- This crank rocks the head of a toy cat through a link.
- Heights run from the cat's mid-plane toward its right.
- Shaft: steel hexagon bar, 3 mm across flats, ending at 7.2 mm. Another hub on it ends 0.5 mm on the far side of the mid-plane.
- The PA6 gearbox case supports the shaft here through this part. Its bore is about 6.6 mm and widens slightly outward; the boss round it ends at 5.8 mm.
- Link: PA6, eye 4.95 mm, at 8.7 to 13.3 mm. Its far end must come 9.55 mm nearer to the shaft and go back.
- The link is kept on by a washer, 8 mm across and 0.8 mm thick, and a 2.3 x 6 screw.
- A fixed ring in the cat's body, at 16.7 mm, lies behind the path of the screw's head, which ends at 16.2 mm.
- The link pulls with up to 10 N when a child twists the head. 67 rpm, endless, greased.
- It is fitted with a hand press, and nobody adjusts it.
- 100,000 a year.

Half of the 9.55 mm stroke gives a throw of 4.77 mm. At 10 N that is at most 48 mN m on the shaft, so the seat is a hexagon, 0.08 mm smaller than the bar. The shape carries the torque and the press fit only keeps the crank in place. Acetal relaxes, so if the crank creeps outward, the ring behind the screw stops it after 0.5 mm. A lead-in at the mouth guides the bar under a hand press.

The hub doubles as the shaft's bearing: 6.2 mm at its tip, with draft that follows the widening bore. The arm begins at 6.05 mm, 0.25 mm clear of the boss, and is 2.5 mm thick.

The pin is 4.8 mm across and ends at 13.5 mm, just past the link's eye, so the washer can't clamp the link. Its pilot is 5.7 mm deep for the 5.2 mm of screw below the washer. Acetal slides well in both PA6 neighbours. The tool parts in the arm and needs no slide.

The model, in build123d:

```python
"""Neck crank. Its pin rocks the neck; z runs to the cat's right."""

import math
from build123d import *

DRAFT = 0.7
PILOT_D = 1.8
LEAD_IN = 0.4  # on what is put into something else
HEAD_TURN = 35
HEAD_AT, NECK_LEAN = (-30.7, 106), 30
NECK_LEVER = 9.5
NECK_LEVER_Z = -49.2
CENTRE_GEAR = (23.3, 64.2)
SHAFT_HEX = 3
HEX_PRESS = 0.08
HUB_D = 6.2
CRANK_PIN_D = 4.8
NECK_ARM, NECK_LINK, NECK_CRANK_GRIP = (6.05, 8.55), (8.7, 11.3), 7.2
NECK = Plane(Location((0, *HEAD_AT), (NECK_LEAN, 0, 0)))


def slope(degrees):
    return math.tan(math.radians(degrees))


def polar(centre, radius, degrees):
    return centre[0] + radius * math.cos(math.radians(degrees)), centre[1] + radius * math.sin(math.radians(degrees))


def heading(a, b):
    return math.degrees(math.atan2(b[1] - a[1], b[0] - a[0]))


def belt(circles, grow=0.0):
    """Outline maker: a band drawn tight round circles (centre, radius), listed anticlockwise."""
    def make(more, z):
        ways = [heading(a, b) - math.degrees(math.acos((ra - rb) / math.dist(a, b))) for (a, ra), (b, rb) in zip(circles, circles[1:] + circles[:1])]
        edges = []
        for i, (centre, radius) in enumerate(circles):
            after, r = circles[(i + 1) % len(circles)], radius + grow + more
            start, end = ways[i - 1], ways[i - 1] + (ways[i] - ways[i - 1]) % 360
            edges.append(Edge.make_three_point_arc(*(Vector(*polar(centre, r, a), z) for a in (start, (start + end) / 2, end))))
            edges.append(Edge.make_line((*polar(centre, r, end), z), (*polar(after[0], after[1] + grow + more, end), z)))
        return Wire(edges)
    return make


def regular(flats, sides):
    """Outline maker: a regular polygon with a corner on the x axis."""
    return lambda more, z: Wire.make_polygon([(*polar((0, 0), (flats / 2 + more) / math.cos(math.pi / sides), k * 360 / sides), z)
                                              for k in range(sides)])


def prism(outline, tip, root, plane=Plane.XY, draft=DRAFT):
    """The outline at height tip, growing by the draft toward root."""
    first = outline(0, tip)
    if not draft:
        return Solid.extrude(Face(first), (0, 0, root - tip)).moved(plane.location)
    return Solid.make_loft([first, outline(abs(root - tip) * slope(draft), root)], ruled=True).moved(plane.location)


def peg(at, tip, root, d, plane=Plane.XY, draft=DRAFT):
    """A round peg or hole of diameter d at height tip, growing by the draft toward root."""
    length, base = abs(root - tip), Plane(origin=(*at, tip), x_dir=(1, 0, 0), z_dir=(0, 0, root - tip))
    return (Solid.make_cone(d / 2, d / 2 + length * slope(draft), length,
                            base) if draft else Solid.make_cylinder(d / 2, length, base)).moved(plane.location)


def spigot(at, tip, root, d, plane=Plane.XY, draft=DRAFT, lead=LEAD_IN):
    """A peg with a lead-in at its tip."""
    neck = tip + math.copysign(lead, root - tip)
    return joined(peg(at, tip, neck, d - 2 * lead * slope(40), plane, 40), peg(at, neck, root, d, plane, draft))


def pilot(at, mouth, end, plane=Plane.XY):
    """The cored hole for a tapping screw; it has its size 3 mm under the mouth."""
    return peg(at, end, mouth, PILOT_D - 2 * (abs(end - mouth) - 3) * slope(0.6), plane, 0.6)


def one(shape):
    """The solids of a result, as one shape."""
    return Compound([s for part in (shape if isinstance(shape, list) else [shape]) for s in part.solids()])


def joined(a, *more):
    return one(a.fuse(*more))


neck_ball = lambda turn: NECK.from_local_coords((*polar((0, 0), NECK_LEVER, 180 + turn), NECK_LEVER_Z))
NECK_BALL = neck_ball(HEAD_TURN)
FAR, NEAR = (math.dist(CENTRE_GEAR, (ball.Y, ball.Z)) for ball in (NECK_BALL, neck_ball(-HEAD_TURN)))
NECK_THROW = (FAR - NEAR) / 2


def hex_hole(mouth, end):
    """The press seat of a hexagon shaft, with a lead-in at its mouth."""
    inward = math.copysign(1, end - mouth)
    section = regular(SHAFT_HEX - HEX_PRESS, 6)
    return joined(prism(section, mouth, end, draft=0), prism(section, mouth + inward * LEAD_IN, mouth, draft=30))


NECK_PIN_END = NECK_LINK[0] + 4.8

with BuildPart() as crank:
    add([peg((0, 0), 0, NECK_ARM[0], HUB_D), spigot((NECK_THROW, 0), NECK_PIN_END, NECK_ARM[1], CRANK_PIN_D, draft=0, lead=0.25)])
    add(prism(belt([((0, 0), HUB_D / 2 + 1.2), ((NECK_THROW, 0), CRANK_PIN_D / 2 + 0.8)]), *NECK_ARM, draft=0))
    add([hex_hole(0, NECK_CRANK_GRIP), pilot((NECK_THROW, 0), NECK_PIN_END, NECK_PIN_END - 5.7)], mode=Mode.SUBTRACT)

result = crank.part
```
